This body tilts between the two cheeks of a welding robot's forearm, carries the turning tool flange, and lets a 22 mm torch cable through.

Datum: tilt axis x, tool axis −y, crossing at zero.
- Cheeks: 120 mm apart inside.
- Tilt reducer: 80 mm spigot, seat x = −32, eight M3 on 73 mm. Behind the seat, a bearing 16 × 5 mm.
- Drive cartridge: face x = 58, 30 mm spigot, six M3 at (y, z) = (±14, ±17) and (0, ±22).
- Pinion shaft: parallel to y at x = 42, in two bearings 22 × 6 mm, at y = −40 to −34 and −27 to −21.
- Flange's bearing plate: face y = −56, 80 mm spigot, four M5 at 84 mm square.
- Ring gear: 69 mm across, y = −52 to −43. Behind it, a seal 50 × 58 × 4 mm.
- Cable way: 44 mm.
- Rear cap: 28 × 5 mm, on the pinion's axis, outer face y = 43.
- Grease plug: M6, from +z into the gear room at (x, y) = (−22, −48).
- Zero mark: a 6 mm gauge key lines the body up with the cheek on the +x side when the tool axis is square to the forearm. Its slot is in the face x = 58, at the ear's rim, 70° from +y toward +z.
- Tilt peak 34 N m. Each kilogram costs the shoulder 13 N m.
- Greased gears, IP56; 500 a year.

So far out on the arm, weight decides: the body is A356. Two ears on a ring with a cored middle suit a sand casting, which is then machined from five sides.

The ears are faced at 58 mm each side, 2 mm clear of the cheeks. They begin 23 mm from the centre plane, so the cable passes between them. One ear holds the tilt reducer, the other the drive cartridge, which enters along the same axis.

The gear room is 72 mm across, and a bore seal parts it from the 44 mm cable way. The pinion's two bearings sit in one wall, entered from front and rear. A 28 mm seat takes the cap that closes the rear opening, through which the bevel gear is fitted.

The M3 reducer screws engage 6 mm in the aluminium. Eight at 3.8 kN, with a friction of 0.15 and 36.5 mm radius, carry 166 N m against 34 N m.

The part in CadQuery (millimetres):

```python
"""Wrist body."""

import math
import cadquery as cq

CENTRE = (0, 0)
STOCK = 3
LEAD = 0.5
BEARING_PRESS = 0.01  # k5 shafts and N6 bores, for the rings that nothing clamps
PITCH = {3: 0.5, 4: 0.7, 5: 0.8, 6: 1, 8: 1.25, 10: 1.5, 12: 1.75}
CHEEK_WEB = 68
EAR_R, EAR_INNER, EAR_OUTER = 46, 24, 58
WRIST_BACK, WRIST_FACE, WRIST_R, WRIST_SCREW_PITCH = -26, -56, 56, 84
ZERO_GAUGE = 6
J5_ZERO = 160
J5_FLANGE_D = 80
J5_SEAT = -32
J5_FLANGE = -48
SMALL_BEARING = (8, 16, 5)
PINION_BEARING = (10, 22, 6)
WRIST_BORE = 44
BORE_SEAL = (50, 58, 4)  # shuts the J6 gear room off from the hollow wrist
J6_MODULE, J6_PINION_TEETH, RING_GEAR_TEETH, J6_TEETH = 1, 17, 67, (-52, -43)
PINION_X = J6_MODULE * (J6_PINION_TEETH + RING_GEAR_TEETH) / 2
MITRE_BACK = 21
CARTRIDGE_SPIGOT_D = 30
PLATE_SPIGOT_D = 80
PINION_SEATS, CAP_FACE, CAP_D = (-MITRE_BACK, -40), 43, 28


def point(axis, level, spot=CENTRE):
    """The point at that level along the axis."""
    a, b = spot
    return cq.Vector(*{"X": (level, a, b), "Y": (a, level, b), "Z": (a, b, level)}[axis])


def across(axis, level):
    """The sketch plane at that level, in which spots are given."""
    return cq.Workplane({"X": "YZ", "Y": "XZ", "Z": "XY"}[axis], origin=point(axis, level).toTuple())


def reach(axis, start, end):
    """The extrusion distance from start to end; the XZ plane faces -Y."""
    return start - end if axis == "Y" else end - start


def prism(circles, axis, start, end):
    """A closed outline of arcs and tangents that runs anticlockwise round circles (a, b, radius), extruded from start to end."""
    normals = []
    for (a, b, r), (c, d, s) in zip(circles, circles[1:] + circles[:1]):
        normals.append(math.atan2(d - b, c - a) - math.acos((r - s) / math.hypot(c - a, d - b)))
    outline = across(axis, start)
    for k, (a, b, r) in enumerate(circles):
        begin = normals[k - 1]
        turn = (normals[k] - begin) % math.tau
        first, middle, last = [(a + r * math.cos(t), b + r * math.sin(t)) for t in (begin, begin + turn / 2, begin + turn)]
        outline = outline.lineTo(*first) if k else outline.moveTo(*first)
        outline = outline.threePointArc(middle, last)
    return outline.close().extrude(reach(axis, start, end))


def rod(axis, start, end, d, *spots):
    """Cylinders from start to end."""
    return across(axis, start).pushPoints(list(spots) or [CENTRE]).circle(d / 2).extrude(reach(axis, start, end))


def bore(axis, top, floor, d, centre=CENTRE):
    """A fitted bore with its lead-in."""
    mouth = cq.Solid.makeCone(d / 2 + LEAD, d / 2, LEAD, point(axis, top, centre), point(axis, floor - top))
    return rod(axis, top, floor, d, centre).union(cq.Workplane(obj=mouth))


def tap(axis, top, floor, m, spots):
    """Threaded holes, with the core drilled two pitches deeper."""
    core_floor = floor + math.copysign(2 * PITCH[m], floor - top)
    return rod(axis, top, floor, m, *spots).union(rod(axis, top, core_floor, m - PITCH[m], *spots))


def wedge(x0, x1, y0, y1):
    """A rectangle on the parting plane, drawn both ways with draft."""
    return (
        cq.Workplane("XY")
        .center((x0 + x1) / 2, (y0 + y1) / 2)
        .rect(x1 - x0, y1 - y0)
        .extrude(170, taper=1.1)
        .mirror("XY", union=True)
    )


def ring(d, count, centre=CENTRE, start=0):
    """Spots evenly round a bolt circle."""
    turns = [math.radians(start + 360 * k / count) for k in range(count)]
    return [(centre[0] + d / 2 * math.cos(t), centre[1] + d / 2 * math.sin(t)) for t in turns]


def four(wide, high, centre=CENTRE):
    """The corners of a rectangle, anticlockwise."""
    return [(centre[0] + a * wide / 2, centre[1] + b * high / 2) for a, b in ((1, 1), (-1, 1), (-1, -1), (1, -1))]


def tapped(screws, extra=2):
    """The threaded holes for screws (m, length, axis, head, face, spots)."""
    m, length, axis, head, face, spots = screws
    depth = length - abs(head - face) + extra
    return tap(axis, face, face + math.copysign(depth, face - head), m, spots)


WRIST_OUTLINE = [c for ear in four(WRIST_SCREW_PITCH, WRIST_SCREW_PITCH) for c in ((0, 0, WRIST_R), (*ear, 7))]
J5_CASE_SCREWS = (3, 22, "X", J5_FLANGE, J5_SEAT, ring(73, 8, start=22.5))
CARTRIDGE_SCREWS = (3, 22, "X", CHEEK_WEB + 4, EAR_OUTER, [*four(28, 34), *ring(44, 2, start=90)])
J6_PLATE_CORNER_SCREWS = (5, 16, "Y", WRIST_FACE - 6, WRIST_FACE, four(WRIST_SCREW_PITCH, WRIST_SCREW_PITCH))
J6_PLUG, J6_PLUG_TOP = (-22, -48), 50
GEAR_FLOOR = J6_TEETH[1] + 1
PINION = (PINION_X, 0)


def wrist_skin():
    side = EAR_OUTER + STOCK
    ear = [(0, 0, EAR_R), (-38, 34, 8), (-39, 0, 8), (-38, -34, 8)]
    skin = prism(WRIST_OUTLINE, "Y", WRIST_FACE - 10, 0).intersect(wedge(-80, 80, WRIST_FACE - STOCK, WRIST_BACK))
    for x0, x1 in ((EAR_INNER - 1, side), (-side, 1 - EAR_INNER)):
        skin = skin.union(prism(ear, "X", x0 - 5, x1 + 5).intersect(wedge(x0, x1, -80, 80)))
    return skin


# A slot for the gauge key, from inside the ear's rim out through it
zero_slot = (
    across("X", EAR_OUTER)
    .polarArray(EAR_R - 5 + ZERO_GAUGE / 2 + 4, J5_ZERO - 90, 360, 1)
    .slot2D(8 + ZERO_GAUGE, ZERO_GAUGE)
    .extrude(-8)
)

wrist = (
    wrist_skin()
    # J6 plate face, gear room and hollow wrist
    .cut(rod("Y", WRIST_FACE - 4, WRIST_FACE, 140))
    .cut(bore("Y", WRIST_FACE, WRIST_FACE + 3, PLATE_SPIGOT_D))
    .cut(rod("Y", WRIST_FACE, GEAR_FLOOR, 72))
    .cut(rod("Y", WRIST_FACE, WRIST_BACK + 1, WRIST_BORE))
    .cut(bore("Y", GEAR_FLOOR, GEAR_FLOOR + BORE_SEAL[2], BORE_SEAL[1]))
    .cut(rod("Y", GEAR_FLOOR, GEAR_FLOOR + 6, BORE_SEAL[0] + 2))
    # J6 pinion, from the plate face
    .cut(rod("Y", WRIST_FACE, PINION_SEATS[1], PINION_BEARING[1] + 2, PINION))
    .cut(bore("Y", PINION_SEATS[1], PINION_SEATS[1] + PINION_BEARING[2], PINION_BEARING[1] - BEARING_PRESS, PINION))
    .cut(rod("Y", PINION_SEATS[1] + PINION_BEARING[2], PINION_SEATS[1] + PINION_BEARING[2] + 8, 19, PINION))
    .cut(tapped(J6_PLATE_CORNER_SCREWS))
    # J5 flange ear
    .cut(rod("X", -EAR_OUTER - 4, -EAR_OUTER, 124))
    .cut(bore("X", -EAR_OUTER, J5_SEAT, J5_FLANGE_D))
    .cut(tapped(J5_CASE_SCREWS, 4.5))
    .cut(bore("X", J5_SEAT, J5_SEAT + SMALL_BEARING[2], SMALL_BEARING[1] - BEARING_PRESS))
    .cut(rod("X", J5_SEAT + SMALL_BEARING[2], J5_SEAT + SMALL_BEARING[2] + 1, 13))
    # Cartridge ear
    .cut(rod("X", EAR_OUTER + 4, EAR_OUTER, 124))
    .cut(bore("X", EAR_OUTER, PINION_X + 4, CARTRIDGE_SPIGOT_D))
    .cut(tapped(CARTRIDGE_SCREWS, 1.5))
    .cut(zero_slot)
    # J6 pinion, from the cap
    .cut(rod("Y", EAR_R + 1, CAP_FACE, CAP_D + 2, PINION))
    .cut(bore("Y", CAP_FACE, CAP_FACE - 5, CAP_D, PINION))
    .cut(rod("Y", CAP_FACE, PINION_SEATS[0], CAP_D, PINION))
    .cut(bore("Y", PINION_SEATS[0], PINION_SEATS[0] - PINION_BEARING[2], PINION_BEARING[1] - BEARING_PRESS, PINION))
    # J6 plug
    .cut(rod("Z", WRIST_R, J6_PLUG_TOP, 10, J6_PLUG))
    .cut(tap("Z", J6_PLUG_TOP, J6_PLUG_TOP - 25, 6, [J6_PLUG]))
)

result = wrist
```
